One side of a tilting camera pod hangs on this part, which also drives it. It goes in from outside, through the fork's cheek. Distances run outward from the pod's middle.

- **Pod:** bore 10 up to 23, then 11 up to 28.5. It is sealed from the water between pod and fork by an O-ring of 8.5 x 1. A dog-point screw with a 2 mm tip comes from below at 25.8.
- **Fork:** bore 12.2 from 29, with an O-ring of 12 x 1.5 at 30.6 that rubs on the part.
- **Bearing:** 6701, 12 x 18 x 4, from 32.2 to 36.2.
- **Drive gear:** 27 teeth, module 0.8, from 36.4 to 40.4, its centre 21.6 away.

Peak torque is 0.6 N m, over 140 degrees each way. Sewage at 50 m. Make 200 a year.

Entry from outside means that each step must be larger than the one before: 9.96, 10.98, 11.96, 12, 13.5 and last the gear. Gear and shaft are one piece, which leaves no joint between them to work loose.

Water reaches the shaft between pod and fork, so it is turned from 316. The 21.6 centres call for 27 teeth again, hobbed 4 wide. The peak of 0.6 N m puts 56 N on them, about 50 MPa.

The stem's groove holds the small O-ring in the pod's 10 mm bore. The 11.96 land runs under the fork's O-ring, and the 13.5 shoulder stops at the bearing's inner ring.

A flat-bottomed seat, 2 across and 0.7 deep, takes the dog screw. It carries 0.6 / 0.0055 = 109 N, and with the screw out the shaft can be drawn again.

The model, in CadQuery:

```python
"""Tilt gear shaft: z runs outward and starts 20 from the pod's middle; y is up."""

import math
import cadquery as cq

K5 = 0.005
PRESSURE_ANGLE = 20

MODULE = 0.8
TEETH = 27
BACKLASH = 0.02  # what comes off each tooth
TIP_D = round(MODULE * (TEETH + 2), 2)
BASE_R = MODULE * TEETH / 2 * math.cos(math.radians(PRESSURE_ANGLE))
TRUNNION_X = 20
TRUNNION_SEAT = (11, 5.5)
# rows of (diameter, z) or (diameter, z, chamfer), z rising
TRUNNION_STEM = [(9.96, 0, 0.3), (9.96, 0.9), (8.5, 0.9), (8.5, 2.3), (9.96, 2.3), (9.96, 3.2), (10.98, 3.2, 0.3), (10.98, 8.5), (11.96, 8.5, 0.3), (11.96, 11.9),
                 (12 + K5, 12.2), (12 + K5, 16.2), (13.5, 16.2)]
GEAR_Z = (16.4, 20.4)
GEAR_SHAFT = [*TRUNNION_STEM, (13.5, GEAR_Z[0])]
DOG = (2, 0.7)
DOG_X = 25.8


def half_section(outside):
    """Half the section of a turned piece, with its chamfers."""
    rows = [*outside, (0, outside[-1][1]), (0, outside[0][1])]
    corners, points = [cq.Vector(row[0] / 2, row[1]) for row in rows], []
    for k, row in enumerate(rows):
        neighbours = (corners[k - 1], corners[(k + 1) % len(rows)])
        points += [corners[k] + (n - corners[k]).normalized() * row[2] for n in neighbours] if len(row) > 2 else [corners[k]]
    return [(p.x, p.y) for p in points]


def flank(r, tooth, hand):
    """The point at a radius on one flank of an involute tooth; tooth 0 lies on +x."""
    alpha, pitch_d = math.radians(PRESSURE_ANGLE), MODULE * TEETH
    roll = math.acos(min(1, BASE_R / r))
    thickness = MODULE * math.pi / 2 - BACKLASH
    angle = 2 * math.pi * tooth / TEETH + hand * (thickness / pitch_d + math.tan(alpha) - alpha - math.tan(roll) + roll)
    return r * math.cos(angle), r * math.sin(angle)


def teeth(z):
    """The outline of a spur gear."""
    tip = TIP_D / 2
    root = tip - 2.25 * MODULE
    middle = (BASE_R + tip) / 2
    outline = cq.Workplane("XY", origin=(0, 0, z)).moveTo(*flank(tip, 0, -1))
    for k in range(TEETH):
        outline = (
            outline.lineTo(*flank(tip, k, 1))
            .threePointArc(flank(middle, k, 1), flank(BASE_R, k, 1))
            .lineTo(*flank(root, k, 1))
            .lineTo(*flank(root, k + 1, -1))
            .lineTo(*flank(BASE_R, k + 1, -1))
            .threePointArc(flank(middle, k + 1, -1), flank(tip, k + 1, -1))
        )
    return outline.close()


shaft = cq.Workplane("XZ").polyline(half_section(GEAR_SHAFT)).close().revolve(360, (0, 0), (0, 1))
gear = teeth(GEAR_Z[0]).extrude(GEAR_Z[1] - GEAR_Z[0])
dog_hole = (
    cq.Workplane("XZ", origin=(0, -TRUNNION_SEAT[0] / 2, DOG_X - TRUNNION_X))
    .circle(DOG[0] / 2)
    .extrude(-DOG[1])
)

result = shaft.union(gear).cut(dog_hole)
```
